A tracked greenhouse robot needs 120 wheels a year to press the lower run of its rubber tracks onto wet soil. Each wheel turns on two sealed 12 x 32 x 10 mm bearings, flush with its ends, with a spacer 18 mm in diameter and 30 mm long between their inner rings. The axle lies 35 mm above the track's inner face and 74 mm from the next wheel's axle. Guide lugs 20 mm wide and 10 mm high run along the middle of the track and must pass freely. On a ridge one wheel carries 400 N; top speed is 0.55 m/s, among soil, water and pesticide.

The axle height fixes the radius at 35 mm, which leaves 4 mm between neighbouring wheels. Two bearings and the spacer make the wheel 50 mm wide.

I turn it from acetal bar: it doesn't rust, takes up little water and needs no coating. A central groove 22 mm wide and 11.5 mm deep gives the lugs 1 mm at each side and 1.5 mm at their tips. Its walls also keep the track from wandering sideways.

The bearing seats are 31.92 mm, 0.08 under the ring, because plastic needs more press than metal. Between them the bore is 26 mm. That leaves a 3 mm shoulder behind each outer ring and 4 mm round the spacer. Under the groove 10.5 mm of wall remains, ample for 400 N. The rims have 1 mm chamfers, and the seats a 0.5 mm lead-in.

CAD program (build123d, mm):

```python
"""Road wheel."""

from functools import cache
from build123d import *

EDGE = 0.5  # lead-in chamfer
PLASTIC_PRESS = 0.08
BEARINGS = {"6004": (20, 42, 12), "6201": (12, 32, 10), "6901": (12, 24, 6), "608": (8, 22, 7), "688": (8, 16, 5)}  # all with two rubber seals
WHEEL_WIDTH, WHEEL_BORE, GROOVE_WIDTH, GROOVE_DEPTH = 50, 26, 22, 11.5
ROAD_R = 35
ADD = Mode.ADD


def turned(profile, plane=Plane.XY, mode=ADD):
    """Revolves (radius, height) corners about the plane's normal."""
    with BuildSketch(Plane(plane.origin, plane.x_dir, -plane.y_dir)) as section:
        Polygon(*profile, align=None)
    revolve(section.sketch, Axis(plane.origin, plane.z_dir), mode=mode)


def track_wheel(radius):
    """Two 6201 seats and a groove for the track's lugs"""
    seat_d, seat = BEARINGS["6201"][1] - PLASTIC_PRESS, BEARINGS["6201"][2]
    groove = ((WHEEL_WIDTH - GROOVE_WIDTH) / 2, (WHEEL_WIDTH + GROOVE_WIDTH) / 2)
    half = [(WHEEL_BORE / 2, seat), (seat_d / 2, seat), (seat_d / 2, EDGE), (seat_d / 2 + EDGE, 0), (radius - 1, 0), (radius, 1), (radius, groove[0]),
        (radius - GROOVE_DEPTH, groove[0])]
    turned(half + [(r, WHEEL_WIDTH - z) for r, z in half[::-1]])


@cache
def make_road_wheel():
    with BuildPart() as wheel:
        track_wheel(ROAD_R)
    return wheel.part


result = make_road_wheel()
```
